Design the plate that carries the right drive motor of a small robot. One a year. Datum: the wheel's axis on the gearbox's face; x forward, y up, z outward.

- Gearbox, 36 mm round, on the inner face: pilot 22 × 2.5 mm, four M3 threads 7 mm deep on a 28 mm circle at 45°, 8 mm shaft.
- The wheel's hub, 30 mm across, turns outside, starting at z = 7.
- Frame rail: its outer face is at z = 0. It is 25.4 mm high about y = 7 and ends at x = −22. Its slot takes 1/4-20 screws.
- Bearing block on the outer face: three M3 screws from outside at x = 24.5, y = 0 and ±11.5.
- Cover and bumper on the inner face: M4 screws at x = 36.3 and 61.7, y = −2.7.

Loads: 45 N up at the wheel, 4 N·m of motor torque either way, and up to 250 N rearward from the bumper.

The gearbox's screws sit right under a turning hub, so their heads must be flush. In a 6 mm plate, countersunk M3 × 12 screws reach 6 mm into the 7 mm threads, and the hub clears the plate by 1 mm.

The pilot gets a recess, 22.3 mm across and 2.8 mm deep. A hole of that size right through would cut into the countersinks, which reach in to a radius of 10.6 mm. Only a 12 mm hole goes through for the shaft.

Two frame screws, at x = −60.1 and −34.7, hold by friction. In driving, each needs (4 N·m + 45 N × 47.4 mm)/25.4 mm + 22 N = about 260 N; a bumper hit can make it 380 N. Plastic would creep under them, so the plate is 6061-T6, anodised black.

The outline, 145 × 38.1 mm, is laser-cut. The recess is milled, and the small holes are drilled, countersunk and tapped in a jig.

The part in build123d (millimetres):

```python
"""Motor plate. The right one: the gearbox seats on z = 0 with its pilot in the recess, and its screws lie flush under the hub."""

import math
from build123d import *

RAIL = 25.4
HALF = RAIL / 2
BOLT_HOLE = 6.7
M3 = 3
M3_HOLE = 3.4
M4_HOLE = 4.5
M3_COUNTERSINK = 6.8
WHEEL_D = 152.4
WHEEL_X = 276
AXLE_Z = WHEEL_D / 2
PILOT_D, PILOT_H = 22, 2.5
MOUNT_RING = 28
MOUNT_ANGLES = (45, 135, 225, 315)
GEARBOX_HOLES = [(MOUNT_RING / 2 * math.cos(math.radians(a)), MOUNT_RING / 2 * math.sin(math.radians(a))) for a in MOUNT_ANGLES]
SIDE_L = 254
FRAME_OVER_AXLE = 7
FRAME_Z = AXLE_Z + FRAME_OVER_AXLE
FRAME_TOP = FRAME_Z + HALF
COVER_X = 325
BUMPER_Z = 73.5
COVER_SCREWS_X = (COVER_X - HALF, COVER_X + HALF)
PLATE_X0, PLATE_L, PLATE_H, PLATE_T = SIDE_L - 2 * RAIL, 145, 38.1, 6
PLATE_CORNER = 1
PLATE_BOLTS_X = (PLATE_X0 + HALF, PLATE_X0 + HALF + RAIL)
PLATE_FRAME_HOLES = [(x - WHEEL_X, FRAME_Z - AXLE_Z) for x in PLATE_BOLTS_X]
PLATE_SHAFT_HOLE = 12
PLATE_RECESS_D, PLATE_RECESS_DEPTH = PILOT_D + 0.3, PILOT_H + 0.3  # for the gearbox's pilot
PLATE_COVER_HOLES = [(x - WHEEL_X, BUMPER_Z - AXLE_Z) for x in COVER_SCREWS_X]
FOOT_X0, FOOT_X1, FOOT_PITCH = 18.5, 30.5, 11.5
BLOCK_HOLES = [((FOOT_X0 + FOOT_X1) / 2, k * FOOT_PITCH) for k in (-1, 0, 1)]
UP = (Align.CENTER, Align.CENTER, Align.MIN)

with BuildPart() as plate:
    with BuildSketch():
        with Locations((PLATE_X0 + PLATE_L / 2 - WHEEL_X, FRAME_TOP - PLATE_H / 2 - AXLE_Z)):
            RectangleRounded(PLATE_L, PLATE_H, PLATE_CORNER)
        Circle(PLATE_SHAFT_HOLE / 2, mode=Mode.SUBTRACT)
        with Locations(*PLATE_FRAME_HOLES):
            Circle(BOLT_HOLE / 2, mode=Mode.SUBTRACT)
    extrude(amount=PLATE_T)
    Cylinder(PLATE_RECESS_D / 2, PLATE_RECESS_DEPTH, align=UP, mode=Mode.SUBTRACT)
    with Locations(*[(x, y, PLATE_T) for x, y in GEARBOX_HOLES]):
        CounterSinkHole(M3_HOLE / 2, M3_COUNTERSINK / 2, counter_sink_angle=90)
    with Locations(*PLATE_COVER_HOLES):
        Hole(M4_HOLE / 2)
    with Locations(*BLOCK_HOLES):
        Hole(M3 / 2)  # tapped, for the bearing block

result = plate.part
```
